This shaft turns in a quadcopter's brushless motor and carries the bell and the propeller. Heights are in mm above the arm on which the motor stands.

- Two ball bearings, bore 5, lie at 3 to 8 and 14 to 19. The rotor must come out of them by hand.
- A 5 x 1 O-ring above the upper bearing has to preload both.
- The bell's hub, bore 5.5, reaches from 21 to 24.5 and must sit on the shaft for good.
- The propeller's hub, bore 5.1, reaches from 24.5 to 32.5. An M5 x 0.8 flange nut, 7 high, clamps it.
- 39 N of lift must pass to the lower bearing's inner ring at height 3, through a 7 mm washer.
- Up to 15,400 rpm under load; damp and dust.
- 6,000 a year.

Bearings, bell and propeller must run true to each other, so the shaft is turned in 420 stainless, hardened to 34 HRC, and its journal and bell seat are ground afterwards.

The journal is 4.99, a sliding fit in the 5 mm rings. Above it a 6.8 collar begins at 19.75. That leaves the 1 mm O-ring 0.75 of height, and the squeeze preloads the bearings. The collar's upper face meets the bell's hub at 21, so the propeller nut clamps propeller and bell against a shoulder and not against the press fit alone.

The bell's seat is 5.53, for 0.03 of press. Everything above is 5 mm, so the thread passes the hub's bore freely when the shaft enters from below. The M5 thread takes the top 10 mm and starts 2 below the propeller's upper face.

An M3 thread, 7 deep, in the lower end holds the washer that carries the lift. The stress there is only 39/12.5 = 3 MPa.

The model, in FreeCAD:

```python
"""Motor shaft."""

import FreeCAD as App
import Part
from FreeCAD import Vector

M3_CORE, RUN_OUT = 2.5, 0.9
TUBE_TOP = 19
BEARING_BORE = 5
BEARING_LOW = 3
LEAD_IN = 0.3
JOURNAL_D = BEARING_BORE - 0.01  # ground to slide in the inner rings, so that the O-ring can preload them and the bell goes on and off by hand
O_RING_ROOM = 0.75
BELL_UNDER = 21
SEAT_Z = 24.5
HUB_BORE, HUB_PRESS, COLLAR_D = 5.5, 0.03, 6.8  # ground seat in a reamed bore
SHAFT_D = 5
SHAFT_END = BEARING_LOW
SHAFT_TOP = 40.5
END_TAP = 7


def turned(profile):
    """A solid of revolution about z from (radius, z) corners."""
    points = [Vector(x, 0, z) for x, z in profile]
    face = Part.Face(Part.makePolygon(points + points[:1]))
    return face.revolve(Vector(0, 0, 0), Vector(0, 0, 1), 360)


def tapped(depth):
    """A blind M3 hole that runs up from z = 0, with the drilled run-out."""
    return turned([(0, 0), (1.5, 0), (1.5, depth), (M3_CORE / 2, depth), (M3_CORE / 2, depth + RUN_OUT), (0, depth + RUN_OUT + 0.3 * M3_CORE)])


COLLAR_Z = TUBE_TOP + O_RING_ROOM

r, journal, seat, collar = SHAFT_D / 2, JOURNAL_D / 2, (HUB_BORE + HUB_PRESS) / 2, COLLAR_D / 2
shaft = turned([(0, SHAFT_END), (journal - LEAD_IN, SHAFT_END), (journal, SHAFT_END + LEAD_IN), (journal, COLLAR_Z), (collar, COLLAR_Z), (collar, BELL_UNDER), (seat, BELL_UNDER),
                (seat, SEAT_Z - 0.6), (r, SEAT_Z - 0.1), (r, SHAFT_TOP - 0.6), (r - 0.6, SHAFT_TOP), (0, SHAFT_TOP)])
shaft = shaft.cut(tapped(END_TAP).translated(Vector(0, 0, SHAFT_END)))

result = shaft
Part.show(result)
```
